Every panel of a machine fence has an upright at each side that fastens it to its post, 7200 a year in all. The panel runs from 140 to 2000 mm above the floor and weighs up to 16 kg; 20 mm square rails meet the upright at the very top and, on most panels, at the very bottom, and mesh lies on one face. The post's collars offer flat faces with M5 threads at 174 and 1961 mm above the floor, and the fitter has only an L-key, from the panel's side, with no room for a nut or bracket.

A bracket would need its own weld, so the screw goes through the upright itself. The stile is S235 box tube, 20 x 20 x 1.5 mm, the same width as the rails, and is sawn to 1860 mm.

At each collar the wall away from the post has a Ø10.5 hole and the wall against it a Ø5.5 hole. The head of an M5 button screw, 9.5 mm wide, passes the first wall and bears on the second. The tube therefore isn't crushed, and the head ends up inside it.

The holes lie 34 and 1821 mm from the lower end, clear of the rails' welds, and in the walls at right angles to the mesh. They are drilled in a jig, because two collars must be met at once. Powder coating follows welding.

The model, in OpenSCAD:

```openscad
// Stile.

$fn = 96;

FENCE_H = 2000;
COLLAR_SCREW_Z = 31;
COLLAR_LEVELS = [143, 1930];  // the collars' lower ends, above the floor
BAR = 20;
BAR_WALL = 1.5;
PANEL_BOTTOM = 140;
CLEAR = 5.5;
HEAD_CLEAR = 10.5;
STILE_L = FENCE_H - PANEL_BOTTOM;
eps = 0.01;

function box_radius(wall) = 1.5 * wall;

module rounded_rectangle(w, h, r) {
    offset(r = r)
        square([w - 2 * r, h - 2 * r], center = true);
}

module box_section(w, h, wall) {
    difference() {
        rounded_rectangle(w, h, box_radius(wall));
        rounded_rectangle(w - 2 * wall, h - 2 * wall, box_radius(wall) - wall);
    }
}

module make_bar(length) {
    linear_extrude(height = length)
        box_section(BAR, BAR, BAR_WALL);
}

// A screw's head passes one wall and bears on the other.
module stile_holes() {
    for (z = COLLAR_LEVELS, hole = [[1, HEAD_CLEAR], [-1, CLEAR]])
        translate([hole[0] * BAR / 2, 0, z + COLLAR_SCREW_Z - PANEL_BOTTOM])
            rotate([0, -hole[0] * 90, 0])
                translate([0, 0, -eps])
                    cylinder(h = BAR_WALL + 2 * eps, d = hole[1]);
}

module make_stile() {
    difference() {
        make_bar(STILE_L);
        stile_holes();
    }
}

make_stile();
```
